- Closes the top of a benchtop machine's housing; visible, wiped with ethanol, 200 a year.
- Datum: bench, under the head's axis; y to the rear, z up.
- Seam with the parts below, in side view (y, z): straight from (-130, 501) to (76, 526), level to (100, 526), arc of radius 73 to (156.5, 499), then level.
- Hood, in front: flanks at x ±126, walls 3 mm, face leaning back 14.5° and meeting the seam near y -63, corners of radius 20. The cap must not shift sideways on it.
- Rear cover: 1.5 mm steel, outside at x ±126 and y 160. One M3 x 8 screw comes through each flank at y 90, z 517.
- Between hood and rear cover: an upright aluminium plate, x ±126, y 76 to 84, top at z 526. Whatever hangs below the seam must clear it.
- A lead screw ends at z 545, y 128. A 4 mm hexagon key must reach the socket in its end from above with the cap on.
- Tooling money is scarce.

Two hundred a year won't pay for an injection mould, so the cap is cast in polyurethane and painted. Walls are 3 mm, thicker only at the lugs and tongues.

The outside carries on the flanks below. From the hood's brow it slopes up to a crown at z 543, then rises gently to the rear and turns down the back with a 42 mm radius. That leaves about 8 mm over the lead screw. An 8 mm hole above the screw lets the key in.

Two screws hold it. Each enters a brass thread cast into a 12 mm square lug, which hangs 15 mm below the seam, 0.3 mm inside the steel flank. The screws then pull sheet and lug together, and no screw head shows on top.

The front has no screws. Two tongues, 20 mm long and 6 mm thick, reach about 8 mm down inside the hood's flanks with 0.3 mm of play, and stop the cap from shifting sideways.

CAD program (FreeCAD, mm):

```python
"""Top cap. Lugs reach down inside the rear cover, and tongues inside the hood"""

import math
import FreeCAD as App
import Part
from FreeCAD import Vector


def pair(half, about=0):
    return [about - half, about + half]


def standing_box(width, depth, height, at):
    """A box whose bottom is centred on that point."""
    return Part.makeBox(width, depth, height, at - Vector(width / 2, depth / 2, 0))


BODY_W, BODY_BACK = 252, 160
FACE_Y, COLUMN_T, COLUMN_TOP = 76, 8, 526
COLUMN_BACK = FACE_Y + COLUMN_T
SHEET, BEND_R, PLATE, COVER_PLAY = 1.5, 2, 12, 0.3
LIFT_GUIDE_TOP = 16
NUT_BLOCK_D = 32
KEY_HOLE = 8
LIFT_MOTOR_Y = COLUMN_BACK + LIFT_GUIDE_TOP + PLATE + NUT_BLOCK_D / 2
WALL, CORNER_R, EDGE_R, LEAN = 3, 20, 2.5, 14.5
# Side view of the body, as (y, z)
NOSE, BROW = (
    (-111 + up * math.sin(math.radians(LEAN)), 322 + up * math.cos(math.radians(LEAN)))
    for up in (-20, 196)
)
CHIN, CROWN, NAPE, NOSE_R, NAPE_R = (-84, 250), (-32, 543), (BODY_BACK, 562), 25, 42
SEAM_FRONT, SEAM_ARC, SEAM_R = (-130, 501), [(100, COLUMN_TOP), (BODY_BACK - BEND_R - SHEET, 499)], 73
BOSS_D = 12
TONGUE = (20, 36)
TONGUE_AT = (-5, 508)
TONGUE_PLAY = 0.3
CAP_SCREW_D, CAP_SCREW_L = 3, 8
CAP_SCREW_AT = Vector(BODY_W / 2, 90, 517)
INSERT_L = 6
INSERT_DEPTH = SHEET + COVER_PLAY  # from the screw's head


def upper_form(inset):
    """The body that hood and cap are cut from; with an inset, the room inside."""
    half_w = BODY_W / 2 - inset
    corners = [CHIN, (BODY_BACK, CHIN[1]), NAPE, CROWN, BROW, NOSE]
    radii = [0, 0, NAPE_R, 0, NOSE_R, NOSE_R]
    points = [Vector(-half_w, *corner) for corner in corners]
    bends = []
    for k, (point, r) in enumerate(zip(points, radii)):
        before = (points[k - 1] - point).normalize()
        after = (points[(k + 1) % len(points)] - point).normalize()
        inward = (before + after).normalize()
        half = before.getAngle(after) / 2
        corner = point + inward * (inset / math.sin(half))
        if r:
            r -= inset
            start = corner + before * (r / math.tan(half))
            middle = corner + inward * (r / math.sin(half) - r)
            end = corner + after * (r / math.tan(half))
            bends.append([start, middle, end])
        else:
            bends.append([corner])
    edges = []
    for k, bend in enumerate(bends):
        edges.append(Part.LineSegment(bends[k - 1][-1], bend[0]).toShape())
        if len(bend) == 3:
            edges.append(Part.Arc(*bend).toShape())
    form = Part.Face(Part.Wire(edges)).extrude(Vector(2 * half_w, 0, 0))

    flanks = [e for e in form.Edges if abs(abs(e.CenterOfMass.x) - half_w) < 0.001]
    form = form.makeFillet(CORNER_R - inset, [e for e in flanks if e.CenterOfMass.y < CROWN[0]])
    if not inset:
        # The fillet runs on from the crown along the tangent edges of roof and back
        crown = [e for e in form.Edges if (e.CenterOfMass - Vector(0, *CROWN)).Length < 0.01]
        form = form.makeFillet(EDGE_R, crown)
    return form


def under_seam():
    """All that lies under the cap's lower edge."""
    far = BODY_BACK + 10
    outline = [SEAM_ARC[1], (far, SEAM_ARC[1][1]), (far, 0), (SEAM_FRONT[0], 0), SEAM_FRONT, (FACE_Y, COLUMN_TOP), SEAM_ARC[0]]
    points = [Vector(-BODY_W, *p) for p in outline]
    start, end = points[-1], points[0]
    chord = end - start
    rise = SEAM_R - math.sqrt(SEAM_R**2 - (chord.Length / 2) ** 2)
    upward = Vector(0, -chord.z, chord.y).normalize()
    middle = (start + end) * 0.5 + upward * rise
    edges = [Part.LineSegment(a, b).toShape() for a, b in zip(points, points[1:])]
    edges.append(Part.Arc(start, middle, end).toShape())
    return Part.Face(Part.Wire(edges)).extrude(Vector(2 * BODY_W, 0, 0))


x, y, z = CAP_SCREW_AT
tongues = [Vector(tx, *TONGUE_AT) for tx in pair(x - 2 * WALL - TONGUE_PLAY)]

cap = upper_form(0).cut(upper_form(WALL))
cap = cap.multiFuse([standing_box(3 * WALL, *TONGUE, at) for at in tongues])
cap = cap.cut(under_seam()).removeSplitter()

lugs = [standing_box(2 * WALL, *TONGUE, at) for at in tongues]
for bx in pair(x - INSERT_DEPTH - BOSS_D / 2):
    lugs.append(standing_box(BOSS_D, BOSS_D, 42, Vector(bx, y + 1, z - BOSS_D / 2)))
cap = cap.multiFuse(lugs).removeSplitter()

# Room for cast-in brass inserts, and for the screws' tips behind them
for side in (-1, 1):
    head, inward = Vector(side * x, y, z), Vector(-side, 0, 0)
    cap = cap.cut(Part.makeCylinder((CAP_SCREW_D + 1) / 2, INSERT_DEPTH + INSERT_L, head, inward))
    cap = cap.cut(Part.makeCylinder((CAP_SCREW_D + 0.2) / 2, CAP_SCREW_L + 2, head, inward))

cap = cap.cut(Part.makeCylinder(KEY_HOLE / 2, 100, Vector(0, LIFT_MOTOR_Y, 490)))

result = cap.removeSplitter()
Part.show(result)
```
